Service hatches in a robot's hollow arms are closed by flat covers. This piece keeps dust and splashed water out of the joint.

- The hatch has a milled frame of 170 × 104 mm with 14 mm corners, round an opening of 126 × 72 mm with 18 mm corners.
- The cover has the frame's outline and is 6 mm thick steel.
- Four M6 screws pass through at the corners of a 148 × 80 mm rectangle about the centre.
- Harness clamps are reached through the opening, which must stay clear.
- Protection to IP54, with traces of grease.
- The hatch is opened for service and closed again.
- 2,400 a year.

Frame and cover settle the outline. What remains is how much of the frame to cover, how thick and in what rubber. I use the full frame, 16 to 22 mm wide, with the screws passing through the rubber. The cover then rests on rubber all over and cannot tip about a narrow bead.

The thickness is 1.5 mm. Squeezed by 15% it gives up 0.2 mm, which takes up small unevenness of the painted cover over the 148 mm between screws. The 6.6 mm screw holes leave 7 mm to the outer edge and 15 mm to the opening, so the strip does not tear when it is lifted off.

NBR withstands the grease. A steel-rule die cuts outline, window and holes in one stroke from sheet, which suits 2,400 flat pieces a year.

CAD program (build123d, mm):

```python
"""Cover gasket."""

from collections import namedtuple
from functools import cache
from build123d import *

CLEARANCE = {3: 3.4, 4: 4.5, 5: 5.5, 6: 6.6, 8: 9, 10: 11, 12: 13.5, 16: 17.5, 20: 22}
COUNTERBORE = {5: 10, 6: 11, 8: 15, 10: 18, 12: 20, 16: 26}


def corners(width, height):
    return tuple((sx * width / 2, sy * height / 2) for sx, sy in ((1, 1), (-1, 1), (-1, -1), (1, -1)))


GASKET = 1.5
HATCH_SIZE, HATCH_WINDOW, HATCH_SCREWS = (170, 104), (126, 72), corners(148, 80)
Holes = namedtuple("Holes", "points d depth thread sink sunk reamed below lead chamfer", defaults=(0, 0, 0, False, 0, 0, 0))


def cleared(points, size, depth, sunk=0):
    return Holes(points, CLEARANCE[size], depth, sink=COUNTERBORE[size] if sunk else 0, sunk=sunk)


Flat = namedtuple("Flat", "size radius thickness windows holes", defaults=((), ()))
COVER_GASKET = Flat(HATCH_SIZE, 14, GASKET, ((0, 0, *HATCH_WINDOW, 18),), (cleared(HATCH_SCREWS, 6, GASKET),))


def flat_piece(flat):
    with BuildPart() as part:
        with BuildSketch():
            Circle(flat.radius) if flat.size[0] == 2 * flat.radius else RectangleRounded(*flat.size, flat.radius)
            for x, y, *window in flat.windows:
                with Locations((x, y)):
                    RectangleRounded(*window, mode=Mode.SUBTRACT)
            for holes in flat.holes:
                with Locations(*holes.points):
                    Circle(holes.d / 2, mode=Mode.SUBTRACT)
        extrude(amount=flat.thickness)
    return part.part


@cache
def make_cover_gasket():
    return flat_piece(COVER_GASKET)


result = make_cover_gasket()
```
